Design the moving piece of a small air valve. It must restrict suction but let release air through freely, driven by the air alone.

- It lives in a round chamber, 5 mm across. Heights count from the chamber's floor, which has a central 3.4 mm hole toward the suction cup.
- At 4.6 mm a flat, hard seat closes the chamber, with a central 3 mm hole toward the vacuum line.
- Suction, up to -90 kPa: pass at most 0.15 normal litres a second from atmosphere, yet bring 4.6 cm³ down to -60 kPa within 0.1 s.
- Release at 1 bar, the other way: leave at least 5 mm² open.
- Grains up to 0.2 mm pass through.
- It may be mounted in any attitude, at 5 to 60 °C with traces of oil.
- 20,000 a year.

One loose moulding does both jobs. A 4 mm disc rises against the seat and overlaps its 3 mm hole by 0.5 mm all round when centred. TPU is soft enough to seal on a hard face and stands traces of oil. At 0.9 mm thick the disc bridges the hole easily.

The 0.9 mm orifice has 0.64 mm², which passes about 0.13 l/s. It empties the volume to -60 kPa in roughly 0.03 s.

Four feet hold the disc off the floor during release. The gap round it is then 5.9 mm² after the feet are taken off. The overall height of 3.8 mm leaves 0.8 mm of lift, and π × 3 × 0.8 = 7.5 mm² under the seat. The feet run the full height and reach 4.7 mm across, so they guide the disc and keep it from cocking. The mould's gate is on the rim between two feet, where nothing slides.

CAD program (build123d, mm):

```python
"""Valve disc."""

from build123d import *

CHAMBER_D = 5
LEAD_L = 0.3  # chamfer on the feet's lower outer edges, which enter the chamber first
VALVE_D = 4
VALVE_T = 0.9
VALVE_H = 3.8  # long enough not to cock in the chamber
VALVE_PLAY = 0.3  # on the diameter, between feet and chamber
ORIFICE_D = 0.9  # it passes 0.13 normal litres a second at most
FEET = 4
FOOT_W = 0.8
FOOT_INNER_D = 3
FOOT_OUTER_D = CHAMBER_D - VALVE_PLAY
UP = (Align.CENTER, Align.CENTER, Align.MIN)

with BuildPart() as valve:
    with BuildSketch():  # the feet guide the disc and hold it off the chamber's floor
        with PolarLocations(FOOT_INNER_D / 2, FEET, start_angle=180 / FEET):
            Rectangle(CHAMBER_D / 2, FOOT_W, align=(Align.MIN, Align.CENTER))
        Circle(FOOT_OUTER_D / 2, mode=Mode.INTERSECT)
    extrude(amount=VALVE_H)
    chamfer(valve.edges().group_by(Axis.Z)[0].filter_by(GeomType.CIRCLE), LEAD_L)
    with Locations((0, 0, VALVE_H - VALVE_T)):
        Cylinder(VALVE_D / 2, VALVE_T, align=UP)
    Hole(ORIFICE_D / 2)

result = valve.part
```
